- Closes the battery bay on a humanoid robot's back, and surrounds the lifting handle.
- Coordinates of the trunk: x backward, y from the middle, z up.
- Back plate: rear face x = 104, M3 threads at y = ±76, z = 1200 and 1285.
- Back housing: its rim ends at a seam at x = 164, about 300 mm high and 180 wide.
- Battery: to x = 178, y = ±66, z = 1095 to 1309. It has its own screws.
- Handle: a metal bar from x = 182 to 193, y = ±39, z = 1322 to 1333, with legs coming from the front. It carries the robot's weight; the lid must carry none of it.
- Fingers reach under the bar from behind.
- The lid comes off straight backward for a battery change.
- 100 a year.

A lifting hand must never pull on the lid, so the handle and the lid mustn't touch. A hood wraps the bar with about 1 mm of room at the ends and below, and 3.5 mm above. Under the bar is an opening 80 mm wide, from z = 1298 up, and the fingers are to bear on metal only. The bar's room is open toward the front, so the lid slides off backward past it.

The room above the bar allows for the handle's bending. Under the robot's weight, 800 N, the handle's two aluminium legs, each 13 mm wide, 11 high and 95 long, bend up by 800 × 95³ / (3 × 72,000 × 2,884) = 1.1 mm, and the bar's rear edge rises 1.2 mm. The plate under the legs, held at its ends 126 mm apart, yields too. Its front end bears 800 × 87.5 / 126 = 556 N. Even if it were all as narrow as at its hole, 30 mm, and 8 thick, the 86 mm before the legs' screws would bend by 556 × 86³ / (3 × 72,000 × 1,280) = 1.3 mm, and lift the bar by 1.3 × 93 / 126 = 1 mm. The printer may be 0.3 mm out. That makes 2.5 mm: with 1.5 mm of room the bar would press on the hood, with 3.5 mm it stays 1 mm clear. The lip behind the bar lies 4 mm above its underside, and so stays 1.5 mm above the fingers' level. The hood's rear edge is high enough to leave 2.4 mm of wall over the room. Toward the seam the hood is thicker anyway, and keeps to the back housing's outline.

The four screws can't reach the back plate from a thin shell 80 mm away. Four 9.5 mm posts therefore run inward beside the battery, 5 mm clear of its body, and stand on the plate. The M3 heads sit deep in 6.4 mm wells with 3 mm of nylon under them, so short screws serve and stay out of sight.

The shell is 2.5 mm thick and starts 0.3 mm behind the seam. Round its rear edge it thins to about half of that, which can still be printed and will do for a cover that bears no load. Two upright slots pierce its lower half. Posts, hood and shell come out of the printer as one piece of PA12, which is then painted.

The part in build123d (millimetres):

```python
"""Battery lid."""

import functools
import math
from bisect import bisect
from itertools import accumulate
from build123d import *

SHOULDER_X = 36
WALL, SEAM = 2.5, 0.6
HEAD_ROWS = [(1412, -92, 72, -46, 46, 2.1), (1428, -98, 79, -54, 54, 2.1), (1450, -101, 85, -64, 64, 2.2), (1480, -101, 94, -73, 73, 2.2),
             (1520, -100, 105, -80, 80, 2.2), (1555, -95, 106, -80, 80, 2.2)]
CROWN = 79
COLLAR_ROWS = [(1338, -39, 124, -80, 80, 2.3), (1358, -32, 106, -64, 64, 2.2), (1374, -21, 88, -51, 51, 2.1), (1386, -17, 75, -46, 46, 2)]
TORSO_ROWS = [(1002, -76, 132, -104, 104, 2), (1060, -76, 132, -106, 106, 2.1), (1110, -77, 134, -119, 119, 2.7), (1170, -82, 140, -132, 132, 3),
              (1235, -84, 144, -146, 146, 3.3),
              (1295, -72, 140, -149, 149, 3.6), (1335, -52, 126, -146, 146, 3.6), (1355, -26, 106, -134, 134, 3.4), (1365, 2, 84, -112, 112, 3)]
BELLY_ROWS = [(915, -26, 84, -62, 62, 2.2), (924, -48, 104, -80, 80, 2.1), (945, -63, 119, -92, 92, 2), (980, -69, 125, -97, 97, 2),
              (1030, -69, 125, -97, 97, 2), (1088, -69, 125, -97, 97, 2)]
APRON_ROWS = [(815, -72, -20, -20, 20, 2.5), (860, -86, -10, -25, 25, 3), (900, -86, -10, -26, 26, 3), (950, -74, -10, -26, 26, 3)]
THIGH_ROWS = [(-370, -57, 55, -46, 55, 3.6), (-320, -71, 44, -52, 56, 3.4), (-260, -84, 39, -68, 57, 3.4), (-200, -91, 43, -85, 57, 3.9),
              (-138, -94, 55, -90, 57, 4.2), (-80, -101, 76, -87, 56, 3.7), (-25, -101, 83, -76, 50, 3), (0, -98, 83, -71, 44, 3)]
THIGH_CROWN, KNEE_CAP = 82, 56
SHIN_ROWS = [(-342, -32, 25, -34, 34, 2.6), (-322, -35, 29, -37, 37, 2.6), (-290, -41, 46, -43, 43, 2.8), (-245, -47, 59, -49, 49, 3),
             (-200, -52, 60, -53.5, 53.5, 3.6), (-150, -56, 58, -55, 55, 4), (-100, -60, 52, -55, 55, 3.7), (-55, -62, 42, -55, 55, 3),
             (4, -64, 36, -55, 55, 2.9)]
SHOULDER_ROWS = [(-128, -50, 54, -48, 48, 2.1), (-107, -54, 62, -48, 48, 2.8), (-80, -58, 63.5, -49, 49, 2.9), (-40, -64, 66, -51, 51, 3),
                 (0, -66, 67, -51, 51, 3.4)]
SHOULDER_CROWN = 50
BICEPS_ROWS = [(-296, -45, 48, -56, 44, 4.4), (-262, -46, 49, -56, 45, 4.4), (-225, -47, 49, -55, 46, 3.6), (-175, -49, 50, -50, 48, 2.3),
               (-129, -50, 53, -48, 48, 2.1)]
CUFF_ROWS = [(-112, -45, 43, -43, 45, 2), (-85, -48, 43, -44, 57, 2.3), (-55, -50, 44, -45, 62, 3), (0, -42, 42, -45, 63, 4)]
FOREARM_ROWS = [(-262, -33, 35, -27, 27, 2.5), (-230, -37, 44, -33, 33, 2.4), (-190, -40, 47, -37, 37, 2.3), (-150, -43, 45, -40, 40, 2.2),
                (-113, -45, 43, -43, 43, 2)]
PALM_ROWS = [(-86, -42, 44, -19, 17, 6), (-60, -43, 45, -20, 22, 5.5), (-30, -41, 44, -23, 25, 4.5), (0, -36, 38, -26, 26, 4)]
PACK_ROWS = [(86, 1040, 1348, -72, 72, 3), (110, 1024, 1350, -92, 92, 3.5), (135, 1024, 1349, -96, 96, 4.4), (160, 1036, 1342, -91, 91, 5.5),
             (182, 1046, 1332, -80, 80, 6), (189, 1056, 1320, -69, 69, 5), (192, 1080, 1294, -46, 46, 4)]
FOOT_ROWS = [(-140, -32, 40, -52, 52, 2.6), (-105, -40, 48, -52, 52, 2.6), (-60, -48, 56, -46, 46, 2.8), (0, -48, 56, -44, 44, 3),
             (40, -52, 60, -47, 47, 3), (60, -54, 62, -47, 47, 3)]
TOE, HEEL = 50, 42


def section(z, x0, x1, y0, y1, n, corner=0):
    """A closed outline at height z, between an ellipse and a rectangle; corner makes its front inner quarter fuller."""
    turns = [k * math.pi / 200 for k in range(401)]
    full = lambda c, t: math.copysign(abs(c) ** (2 / (n + corner * (t > 1.5 * math.pi))), c) if abs(c) > 1e-9 else 0
    fine = [Vector((x0 + x1 - (x1 - x0) * full(math.cos(t), t)) / 2, (y0 + y1 - (y1 - y0) * full(math.sin(t), t)) / 2, z) for t in turns]
    run = [0, *accumulate((b - a).length for a, b in zip(fine, fine[1:]))]
    spots = [(bisect(run, s := run[-1] * (k + 0.37) / 24) - 1, s) for k in range(24)]
    points = [fine[i] + (fine[i + 1] - fine[i]) * ((s - run[i]) / (run[i + 1] - run[i])) for i, s in spots]
    return Wire([Edge.make_spline(points, periodic=True, parameters=list(range(25)))])


def even(rows):
    """Rows at even steps, on curves that pass through the given ones and never overshoot them."""
    steps = [math.hypot(b[0] - a[0], max(abs(v - u) for u, v in zip(a[1:5], b[1:5]))) for a, b in zip(rows, rows[1:])]
    rates = [[(v - u) / h for u, v in zip(a, b)] for a, b, h in zip(rows, rows[1:], steps)]
    slopes = [rates[0], *([2 * p * q / (p + q) if p * q > 0 else 0 for p, q in zip(a, b)] for a, b in zip(rates, rates[1:])), rates[-1]]
    out, count = [], min(max(round(sum(steps) / 16), 12), 30)
    for i in range(count):
        s, k = i * sum(steps) / (count - 1), 0
        while k < len(steps) - 1 and s > steps[k]:
            s, k = s - steps[k], k + 1
        t, h = s / steps[k], steps[k]
        out.append([(1 + 2 * t) * (1 - t) ** 2 * a + t * (1 - t) ** 2 * h * p + t * t * (3 - 2 * t) * b + t * t * (t - 1) * h * q for a, b, p,
                    q in zip(rows[k], rows[k + 1], slopes[k], slopes[k + 1])])
    return out


def closing(row, depth, powers):
    """Rows that round an end off over depth; the powers say how long each of its two widths stays full."""
    z, x0, x1, y0, y1, n = row
    out = []
    for t in (0.25, 0.5, 0.7, 0.85, 0.94, 0.98, 0.996):
        a, b = ((high - low) / 2 * (1 - t**p) ** (1 / p) for low, high, p in zip((x0, y0), (x1, y1), powers))
        out.append((z + depth * t, (x0 + x1) / 2 - a, (x0 + x1) / 2 + a, (y0 + y1) / 2 - b, (y0 + y1) / 2 + b, n))
    return out


def skin(rows, wall=0, start=None, end=None, at=Plane.XY, corner=0):
    """A smooth solid through rows. start, end: "shut", (depth, power, power) for a round end, or None for an open one. With wall: the room inside, which runs past open ends."""
    if wall:
        near = [(rows[max(k - 1, 0)], rows[min(k + 1, len(rows) - 1)]) for k in range(len(rows))]
        rows = [(r[0], *(r[i] + wall * min(math.hypot(1, (b[i] - a[i]) / (b[0] - a[0])), 3) * (1 if i % 2 else -1) for i in range(1, 5)), r[5]) for r,
                (a, b) in zip(rows, near)]
    for way, how in ((-1, start), (1, end)):
        *rest, last = rows[::way]
        if isinstance(how, tuple):
            rows = [*rest, last, *closing(last, way * (how[0] - wall), how[1:])][::way]
        else:
            rows = [*rest, (last[0] + way * (-wall if how else bool(wall)), *last[1:])][::way]
    return Solid.make_loft([at * section(*r, corner) for r in even(rows)])


BACKWARD = Plane((0, 0, 0), x_dir=(0, 0, 1), z_dir=(1, 0, 0))  # for rows that run along x
SKINS = {
    "head": dict(rows=HEAD_ROWS, end=(CROWN, 2.1, 2.1)),
    "collar": dict(rows=COLLAR_ROWS),
    "apron": dict(rows=APRON_ROWS, start=(25, 2, 2)),
    "torso": dict(rows=TORSO_ROWS, end="shut"),
    "pack": dict(rows=PACK_ROWS, end="shut", at=BACKWARD),
    "belly": dict(rows=BELLY_ROWS, start="shut"),
    "thigh": dict(rows=THIGH_ROWS, start=(KNEE_CAP, 2, 3.6), end=(THIGH_CROWN, 2.1, 2.6), corner=3.5),
    "shin": dict(rows=SHIN_ROWS),
    "foot": dict(rows=FOOT_ROWS, start=(TOE, 2.4, 2.2), end=(HEEL, 4, 2.2), at=BACKWARD),
    "shoulder": dict(rows=SHOULDER_ROWS, end=(SHOULDER_CROWN, 5, 2)),
    "biceps": dict(rows=BICEPS_ROWS),
    "cuff": dict(rows=CUFF_ROWS, end=(38, 2, 12)),
    "forearm": dict(rows=FOREARM_ROWS),
    "palm": dict(rows=PALM_ROWS, end=(26, 5, 2)),
}


@functools.cache
def form(name, wall=0):
    return skin(wall=wall, **SKINS[name])


SHEET = {"x": Plane.YZ, "y": Plane.XZ, "z": Plane.XY}  # outlines are drawn in (y, z), (x, z) and (x, y)
AXIS = {"x": Vector(1, 0, 0), "y": Vector(0, 1, 0), "z": Vector(0, 0, 1)}
FAR = 2000
CLEAR = {2: 2.4, 2.5: 2.9, 3: 3.4, 4: 4.5, 5: 5.5, 6: 6.6}


def spot(axis, point, level):
    """The point in space at that level along the axis."""
    return SHEET[axis].from_local_coords(point) + AXIS[axis] * level


def belt(*pegs, grow=0):
    """The face inside a band drawn anticlockwise round pegs (x, y, radius); it passes inside those of negative radius."""
    pegs = [(x, y, r + grow) for x, y, r in pegs]
    ways = [math.atan2(b[1] - a[1], b[0] - a[0]) + math.asin((a[2] - b[2]) / math.dist(a[:2], b[:2])) for a, b in zip(pegs, pegs[1:] + pegs[:1])]
    on = lambda peg, way: Vector(peg[0] + peg[2] * math.sin(way), peg[1] - peg[2] * math.cos(way))
    edges = []
    for k, peg in enumerate(pegs):
        turn = math.copysign((math.copysign(1, peg[2]) * (ways[k] - ways[k - 1])) % math.tau, peg[2])
        if abs(peg[2] * turn) > 1e-5:
            edges.append(Edge.make_three_point_arc(on(peg, ways[k - 1]), on(peg, ways[k - 1] + turn / 2), on(peg, ways[k])))
        edges.append(Edge.make_line(on(peg, ways[k]), on(pegs[(k + 1) % len(pegs)], ways[k])))
    return Face(Wire(edges))


def oblong(u0, u1, v0, v1, r=0):
    return belt((u0 + r, v0 + r, r), (u1 - r, v0 + r, r), (u1 - r, v1 - r, r), (u0 + r, v1 - r, r))


def prism(axis, outline, low=-FAR, high=FAR):
    return Solid.extrude(Pos(AXIS[axis] * low) * (SHEET[axis] * outline), AXIS[axis] * (high - low))


def pad(axis, outline, low=-FAR, high=FAR, mode=Mode.ADD):
    """Extrudes an outline between two levels along an axis."""
    extrude(Pos(AXIS[axis] * low) * (SHEET[axis] * outline), amount=high - low, dir=AXIS[axis], mode=mode)


def pocket(axis, outline, low=-FAR, high=FAR):
    pad(axis, outline, low, high, Mode.SUBTRACT)


def rods(axis, points, d, a, b):
    return [Solid.make_cylinder(d / 2, abs(b - a), Plane(spot(axis, p, min(a, b)), z_dir=AXIS[axis])) for p in points]


def holes(axis, points, d, a=-FAR, b=FAR):
    add(rods(axis, points, d, a, b), mode=Mode.SUBTRACT)


TORSO_BACK = 100
PANEL = 4
CHEST_POSTS, BACK_POSTS, PACK_POSTS = ([(y * across, z) for y in (-1, 1) for z in levels] for across,
                                       levels in ((70, (1160, 1290)), (83, (1216, 1269)), (76, (1200, 1285))))
HANDLE_BAR = (182, 193, 39)
HANDLE_LOW = 1322
HANDLE_TOP = 1333
POST, SUNK, WELL = 9.5, 3, 6.4  # posts; what stays under a screw's head; the well above it
HALF_SEAM = SEAM / 2


def posts(axis, points, face, way):
    return rods(axis, points, POST, face, face + way * 220)


def hollow(name, *stay):
    """Takes the room out of a skin, but for the posts that stay."""
    room = form(name, WALL)
    add(room.cut(*stay) if stay else room, mode=Mode.SUBTRACT)


def wells(axis, points, face, way, m=3):
    holes(axis, points, CLEAR[m], face, face + way * FAR)
    holes(axis, points, WELL, face + way * SUNK, face + way * FAR)


def keep(axis, outline, low=-FAR, high=FAR):
    pad(axis, outline, low, high, Mode.INTERSECT)


def between(u0=-FAR, u1=FAR, v0=-FAR, v1=FAR):
    return oblong(u0, u1, v0, v1)


CHEST_EDGE = [(-20, 980, 20), (20, 980, 20), (40, 1160, 52), (40, 1270, 68), (80, 1400, 8), (-80, 1400, 8), (-40, 1270, 68), (-40, 1160, 52)]
BACK_EDGE = [(-18, 1042, 34), (18, 1042, 34), (10, 1150, 86), (40, 1270, 63), (80, 1400, 8), (-80, 1400, 8), (-40, 1270, 63), (-10, 1150, 86)]
HOOD = (46, 1298, 1346, 199)
PACK_LID = 164


def middle_panel(way, grow):
    """What the chest or the back takes of the torso's skin."""
    return prism("x", belt(*(BACK_EDGE if way > 0 else CHEST_EDGE), grow=grow), *sorted((SHOULDER_X + way * grow * -1, way * FAR)))


def back_shell(*stay):
    """The back with the battery's pack and the hood over the handle, before the lid is cut off. The fingers bear on the handle only."""
    (half, low, top, back), (grip, bar_end, bar_half) = HOOD, HANDLE_BAR
    with BuildPart() as shell:
        add(form("torso"))
        add(middle_panel(1, -HALF_SEAM), mode=Mode.INTERSECT)
        add(form("pack"))
        pad("y", belt((back - 7, top - 14, 7), (back - 18, top - 8, 8), (135, top - 6, 8), (178, low + 2, 8)), -half, half)
        for name in ("torso", "pack"):
            hollow(name, *stay, prism("x", oblong(-half, half, low - 4, top), grip - WALL))
        # Under the robot's weight the bar rises by up to 2.2 mm, and mustn't touch the hood
        pocket("x", oblong(6 - half, half - 6, low, HANDLE_LOW + 4, 6), grip)
        pocket("x", oblong(-bar_half - 1, bar_half + 1, HANDLE_LOW - 1, HANDLE_TOP + 3.5, 1), PACK_LID, bar_end + 0.6)
    return shell.part


face = TORSO_BACK + PANEL
with BuildPart() as lid:
    add(back_shell(*posts("x", PACK_POSTS, face, 1)))
    keep("y", between(u0=PACK_LID + HALF_SEAM))
    add(rods("x", PACK_POSTS, POST, face, PACK_LID + 2))
    wells("x", PACK_POSTS, face, 1)
    for y in (-6, 6):
        pocket("x", oblong(y - 1.5, y + 1.5, 1105, 1170, 1.4))

result = lid.part
```
